The wrist hangs on the tip of a robot's forearm and carries the tool drive. Datum: the wrist pivot, x forward, y up, z toward the levelling rod.

- Forearm tip: 70 mm across, between ears with faces at z ±35. The shaft is 30 mm in the ear on the rod's side, 25 in the other, and 122 over both ears.
- Tool reducer, axis at x 100: seats at y −66 from above; 72 mm pilot, six M5 on 82, 93 mm flange. Its motor stands above.
- Tool flange, turning under the reducer: 66 mm inside the wrist, 84 from y −107 down. To zero the encoder, a 6 mm pin goes into it through the wrist at x 100, y −99.5, from the side away from the rod.
- Levelling rod: pivots at x 156, y 90 on two bearings 17 × 30 × 7; its face is at z 88. At its closest in work it passes the wrist pivot at about 50 mm. A cap on three M3, on 36, shuts the bearings in at z 61.
- Valve bracket: two M5 at x 166, y −17, z −21 and 1.
- Lead clamp: two M4, 24 apart, round x 53, y −16, z −60.

The load is 10 kg on the tool axis and 69 N m of twist. Keep it light. Damp wiping; 200 a year.

Fork, drive housing and rod lever point three ways, so one sand casting in A356-T6 replaces a bolted group and stays light.

The drive sits in a bowl, 98 mm inside, which clears the reducer's flange by 2.5 mm; at its foot the seat is milled out to 95 mm, 3 mm deep, and leaves 1 mm. Below it a neck of 96 mm round the 72 mm pilot bore leaves a 12 mm wall for the M5 threads. A 6 mm hole drains the bowl after wiping.

Each ear is 26 mm thick. Both are bored from the rod's side in one set-up, 30 mm and then 25, so they are in line. The slot ends at x 41, 6 mm clear of the forearm's tip.

A single horn rises to the rod's pivot. At rest the payload pulls the rod with only 10 × 9.81 × 0.1 / 0.05 = 196 N, so one horn is enough. Its eye is 25 mm thick and ends 2 mm short of the rod. Valve and clamp get milled pads.

The part in CadQuery (millimetres):

```python
"""Wrist."""

import math
import cadquery as cq


def polar(r, angle, about=(0, 0)):
    return (about[0] + r * math.cos(math.radians(angle)), about[1] + r * math.sin(math.radians(angle)))


def circle_of(pcd, count, first=0, about=(0, 0)):
    return [polar(pcd / 2, first + 360 * k / count, about) for k in range(count)]


def corners(length, width, about=(0, 0)):
    return [(about[0] + i * length / 2, about[1] + j * width / 2) for i, j in ((1, 1), (-1, 1), (-1, -1), (1, -1))]


def facing(way, level, spot=(0, 0)):
    """The plane at that coordinate whose normal points that way, with its origin at the spot."""
    k = "XYZ".index(way[1])
    normal = tuple(int(way[0] + "1") * (axis == way[1]) for axis in "XYZ")
    return cq.Plane((*spot[:k], level, *spot[k:]), (0, 1, 0) if way[1] == "X" else (1, 0, 0), normal)


class Holes:
    """A set of equal holes; the blind ones are tapped."""

    def __init__(self, way, level, spots, d, depth, through=True):
        self.way, self.level, self.spots = way, level, spots
        self.d, self.depth, self.through = d, depth, through


PITCH = {3: 0.5, 4: 0.7, 5: 0.8}
CORE = {3: 2.5, 4: 3.3, 5: 4.2}
RUN_OUT = 2                 # pitches drilled past a blind thread
DRILL_POINT = 140
DRAFT = 1.2                 # of all sand castings
STOCK = 3                   # on their machined faces
LEAD_IN = 0.5
ZERO_D = 6                  # a reamed hole in the neck, and one in the tool flange, take the pin by which the encoder is zeroed
TOOL_X = 100
FRONT_CRANK = polar(180, 30)
WAVE_D = 93
WAVE_PILOT = 72
WAVE_PCD = 82
WAVE_SEAT = 28
BALL = (17, 30, 7)          # 6903
TAPER = (25, 47, 15)
HUB_SEAL = (30, 40, 4)
GRAB_L = 34
GRAB_W = 16
GRAB_SCREWS = (-12, 12)
EYE_R = 21.5
EYE_L = 25
EYE_LIP = 2.5
EYE_GAP = 2
EYE_PCD = 36
EYE_THROAT = 26
ROD_OUT = 114
UPPER_EYE_T = 26
NECK_R, NECK_Y, RIM_Y, BOWL_R, FORK, FORK_X, EAR_R, EAR_Z = 48, -105, -2, 49, 35, 41, 29, 61
BOWL_ROWS = [(-86, 56, 144, 44, 41, 41), (-72, 42, 153, 52, 42, 48), (-58, 24, 158, 56, 34, 50), (-44, 8, 161, 58, 24, 50), (-30, -2, 163, 58, 15, 50), (-16, -7, 164, 58, 10, 50), (RIM_Y, -9, 164, 58, 8, 50)]
HORN_Z = ROD_OUT - UPPER_EYE_T - EYE_GAP - EYE_L
HORN = [(52, -22), (143, 104), (176, 82), (164, 30), (149, -20), (122, -64), (72, -64)]
HORN_SWEEP = [(-70, 38), (-34, 63), (10, 77), (64, 84), (120, 85)]      # its outer face: height and way out
HORN_BACK = [(125, HORN_Z + 1.5), (66, HORN_Z + 1.5), (RIM_Y, 47)]
WAVE_Y = -94                # the tool reducer's output face
VALVE_PAD_X, VALVE_SIDE = 166, -10
WRIST_GRAB, WRIST_GRAB_Z = (53, -16), -60       # the pad of the tool motor's lead clamp
WAVE_TAPS = Holes("+Y", WAVE_Y + WAVE_SEAT, circle_of(WAVE_PCD, 6, 30, (TOOL_X, 0)), 5, 13, False)
HORN_TAPS = Holes("-Z", HORN_Z, circle_of(EYE_PCD, 3, 90, FRONT_CRANK), 3, 8, False)
VALVE_PAD_TAPS = Holes("+X", VALVE_PAD_X, [(-17, VALVE_SIDE + z) for z in (-11, 11)], 5, 13, False)
WRIST_GRAB_TAPS = Holes("-Z", WRIST_GRAB_Z, [(WRIST_GRAB[0] + x, WRIST_GRAB[1]) for x in GRAB_SCREWS], 4, 11, False)
BOWL_DRAIN = Holes("-Z", -58, [(TOOL_X, WAVE_TAPS.level + 4)], 6, 11)
NECK_ZERO = Holes("-Z", -NECK_R, [(TOOL_X, NECK_Y + 5.5)], ZERO_D, NECK_R + 1 - WAVE_PILOT / 2)


def turned(plane, *points):
    """The solid that these (radius, z) corners make about the plane's normal."""
    solid = cq.Workplane("XZ").polyline(points).close().revolve(360, (0, 0), (0, 1))
    return solid.val().moved(cq.Location(plane))


def drill(holes):
    """The cutters of a set of holes."""
    r = holes.d / 2
    if holes.through:
        end = [(0, -holes.depth)]
    else:
        core, deep = CORE[holes.d] / 2, holes.depth + RUN_OUT * PITCH[holes.d]
        tip = core / math.tan(math.radians(DRILL_POINT / 2))
        end = [(core, -holes.depth), (core, -deep), (0, -deep - tip)]
    return [turned(facing(holes.way, holes.level, spot), (0, 0), (r, 0), (r, -holes.depth), *end) for spot in holes.spots]


def bore(way, level, spot, *steps):
    """The cutter of a stepped bore with a lead-in; steps: (diameter, depth from the mouth), from the mouth in."""
    points, reached = [(0, 0), (steps[0][0] / 2 + LEAD_IN, 0)], LEAD_IN
    for d, depth in steps:
        points += [(d / 2, -reached), (d / 2, -depth)]
        reached = depth
    return turned(facing(way, level, spot), *points, (0, -reached))


def skim(way, level, spot, d, depth=STOCK + 7):
    """The cutter that faces a round pad down to its level."""
    return cq.Workplane(facing(way, level, spot)).circle(d / 2).extrude(depth)


def lean(height):
    return height * math.tan(math.radians(DRAFT))


def outline(points, radius=0):
    """A sketch with these corners, rounded."""
    shape = cq.Sketch().polygon([*points, points[0]])
    return shape.vertices().fillet(radius) if radius else shape


def oblong(x0, x1, y0, y1, radius=0):
    return outline([(x0, y0), (x1, y0), (x1, y1), (x0, y1)], radius)


def drawn(sketch, length):
    """A body with draft: the sketch drawn out from XY by the length, up or down."""
    half = cq.Workplane("XY").placeSketch(sketch).extrude(abs(length), taper=DRAFT)
    return half if length > 0 else half.mirror("XY")


def boss(way, level, spot, r, length):
    """A round boss with draft, from that level outward."""
    return turned(facing(way, level, spot), (0, 0), (r, 0), (r - lean(length), length), (0, length))


def bowl_section(y, rear, front, half, rear_r, front_r):
    """A level cut through the bowl; its ends are pointed by the draft."""
    point = 1.5 * lean(half)
    points = [(rear, 0), (rear + point, -half), (front - point, -half), (front, 0), (front - point, half), (rear + point, half)]
    cut = cq.Face.makeFromWires(cq.Wire.makePolygon([cq.Vector(*p) for p in points], close=True))
    cut = cut.fillet2D(rear_r, [v for v in cut.Vertices() if abs(v.Y) > 1 and v.X < TOOL_X])
    cut = cut.fillet2D(front_r, [v for v in cut.Vertices() if abs(v.X - front + point) < 1e-3])
    return cut.outerWire().moved(cq.Location(facing("-Y", y)))


def wrist_body():
    """The wrist as cast, solid."""
    waste = (
        cq.Workplane("YZ")
        .spline(HORN_SWEEP, tangents=[(1, 1.1), (1, 0)])
        .lineTo(HORN_SWEEP[-1][0], 110)
        .lineTo(HORN_SWEEP[0][0], 110)
        .close()
        .extrude(250)
    )
    horn = drawn(outline(HORN[::-1], 14), 100).cut(waste).faces("%EXTRUSION").edges().fillet(4)

    ear_z = EAR_Z + STOCK
    ear_r = EAR_R + 1
    ears = turned(
        cq.Plane((0, 0, 0), (0, 1, 0), (0, 0, 1)),
        (0, -ear_z), (ear_r - lean(ear_z), -ear_z), (ear_r, 0), (ear_r - lean(ear_z), ear_z), (0, ear_z),
    )
    valve_pad = oblong(TOOL_X + BOWL_R + 1, VALVE_PAD_X + STOCK, -30, RIM_Y - 3, 3)
    return (
        cq.Workplane(obj=cq.Solid.makeLoft([bowl_section(*row) for row in BOWL_ROWS]))
        .union(cq.Workplane(facing("+Y", NECK_Y - STOCK, (TOOL_X, 0))).circle(NECK_R).extrude(40))
        .union(ears)
        .union(horn)
        .union(boss("+Z", 0, FRONT_CRANK, EYE_R + 1.8, HORN_Z + EYE_L + STOCK))
        .union(drawn(valve_pad, VALVE_SIDE + 21).union(drawn(valve_pad, VALVE_SIDE - 21)))
        .union(drawn(outline(corners(GRAB_L + 4, GRAB_W + 4, WRIST_GRAB), 4), WRIST_GRAB_Z - STOCK))
    )


def wrist_room():
    """The bowl, the fork and the space over the rim."""
    over = (
        cq.Workplane("YZ", origin=(FORK_X - 5, 0, 0))
        .polyline([*HORN_BACK, (RIM_Y, -30), (HORN_BACK[0][0], -30)])
        .close()
        .extrude(160)
        .cut(boss("+Z", HORN_Z - STOCK, FRONT_CRANK, EYE_R + 0.5, 10))
    )
    start, step, end = NECK_Y - STOCK, WAVE_TAPS.level + STOCK, RIM_Y + 1
    pilot_r = WAVE_PILOT / 2 - STOCK
    bowl = turned(
        facing("+Y", 0, (TOOL_X, 0)),
        (0, start), (pilot_r, start), (pilot_r, step), (BOWL_R, step), (BOWL_R, end), (0, end),
    )
    fork = cq.Workplane("XZ", origin=(0, 45, 0)).placeSketch(oblong(-45, FORK_X, -FORK - 2, FORK + 2, 5)).extrude(125)
    room = fork.union(bowl)
    for way in "+-":
        room = room.cut(boss(way + "Z", int(way + "1") * (FORK - STOCK), (0, 0), EAR_R - 8, 8))
    return room.union(over)


wrist = (
    wrist_body()
    .cut(wrist_room())
    .cut(skim("-Y", NECK_Y, (TOOL_X, 0), 2 * NECK_R + 4))
    .cut(skim("+Y", WAVE_TAPS.level, (TOOL_X, 0), WAVE_D + 2, depth=STOCK + 1))
    .cut(bore("+Y", WAVE_TAPS.level, (TOOL_X, 0), (WAVE_PILOT, WAVE_TAPS.level - NECK_Y)))
    .cut(cq.Workplane("XY").box(2 * EAR_R, 2 * EAR_R, 2 * FORK))
    .cut(skim("+Z", EAR_Z, (0, 0), 2 * EAR_R + 3))
    .cut(skim("-Z", -EAR_Z, (0, 0), 2 * EAR_R + 3))
    .cut(bore("+Z", EAR_Z, (0, 0), (HUB_SEAL[0], EAR_Z), (TAPER[0], 2 * EAR_Z)))
    .cut(skim("+Z", HORN_Z + EYE_L, FRONT_CRANK, 2 * EYE_R + 4))
    .cut(skim("-Z", HORN_Z, FRONT_CRANK, 2 * EYE_R + 3))
    # The seat of a rod pivot's bearings.
    .cut(bore("-Z", HORN_Z, FRONT_CRANK, (BALL[1], EYE_L - EYE_LIP), (EYE_THROAT, EYE_L)))
    .cut(
        cq.Workplane("YZ", origin=(VALVE_PAD_X, 0, 0))
        .placeSketch(oblong(-35, 0, VALVE_SIDE - 25, VALVE_SIDE + 25))
        .extrude(STOCK + 1)
    )
    .cut(skim("-Z", WRIST_GRAB_Z, WRIST_GRAB, GRAB_L + 8))
)
for holes in (WAVE_TAPS, HORN_TAPS, VALVE_PAD_TAPS, WRIST_GRAB_TAPS, BOWL_DRAIN, NECK_ZERO):
    for cutter in drill(holes):
        wrist = wrist.cut(cutter)

result = wrist
```
